The base of a countertop grill holds mains wiring, a small motor and two thermostats under a hot deck. We need the cover that closes it from below, lets cooling air in and keeps fingers out. It comes off for service.

Take the middle of the base as datum, at the underside of the two flanges that carry the cover. Six M4 screws go up into nuts on those flanges, at 0 and 180 mm to each side, 184 mm in front and behind. The nuts' clips add 0.5 mm under the flange. The side walls are 456 mm apart. The front panel's lower edge is 195 mm forward, and the rear sheet's outer face 192.8 mm back. Against the right wall the motor hangs to 9.5 mm above the datum.

The feet hold the base 20 mm off the counter. The cover carries only its own weight. Quantity: 3,000 a year.

This is a hidden cover with no load but its own weight, so thin sheet is enough: 0.5 mm galvanised steel, punched on a turret press and bent on a press brake.

The sheet is 455 mm wide, 0.5 mm clear of each wall. An 8 mm lip turned up along both sides stiffens it from front to rear and closes the gap at the walls. The lip stays below the motor. It stops short of the front and rear edges, where the sheet lies flat under the flanges and takes the six 4.5 mm screw holes.

Air enters through 42 slots of 40 x 4 mm, six across and seven deep, in the middle of the sheet. Each opens about 157 mm², so together they give some 66 cm². A 4 mm slot is too narrow for a finger. All slots have one size, so one punch makes them.

CAD program (CadQuery, mm):

```python
"""Bottom. The brief's datum, the flanges' underside, is at z = 21 here: the sheet's upper face is at 20.5, and the nuts' clips add 0.5."""

import cadquery as cq

DEPTH = 390
FOOT_H = 20
SIDE = 228  # from the middle to a wall's inner face
WALL_T = 1
COVER_T = 0.6
THIN_T = 0.5
RELIEF = 3
LIP = 18
CLEAR = 4.5
WALL_Y = DEPTH / 2 - 2 * COVER_T
DECK_REAR = WALL_Y - WALL_T
BOTTOM_SCREWS = [(x, y) for x in (-180, 0, 180) for y in (-184, 184)]
VENT_L, VENT_W = 40, 4
VENTS = [(x, y) for x in (-150, -90, -30, 30, 90, 150) for y in range(-60, 61, 20)]

x, y = SIDE - 0.5, DEPTH / 2 - LIP - 10

# Sheet of thickness THIN_T with both sides bent up, with an inside radius of THIN_T
inside = (
    cq.Workplane("XY", origin=(0, 0, FOOT_H + THIN_T))
    .box(2 * (x - THIN_T), 2 * y, 8 - THIN_T, centered=(True, True, False))
    .edges("|Y and <Z")
    .fillet(THIN_T)
)
sheet = (
    cq.Workplane("XY", origin=(0, 0, FOOT_H))
    .box(2 * x, 2 * y, 8, centered=(True, True, False))
    .edges("|Y and <Z")
    .fillet(2 * THIN_T)
    .cut(inside)
)

deck = (
    cq.Workplane("XY", origin=(0, 0, FOOT_H))
    .rect(2 * (x - RELIEF), 2 * (DECK_REAR - 2))
    .extrude(THIN_T)
)

bottom = (
    sheet.union(deck)
    .copyWorkplane(cq.Workplane("XY", origin=(0, 0, FOOT_H)))
    .pushPoints(BOTTOM_SCREWS)
    .circle(CLEAR / 2)
    .cutBlind(THIN_T)
    .copyWorkplane(cq.Workplane("XY", origin=(0, 0, FOOT_H)))
    .pushPoints(VENTS)
    .slot2D(VENT_L, VENT_W)
    .cutBlind(THIN_T)
)

result = bottom
```
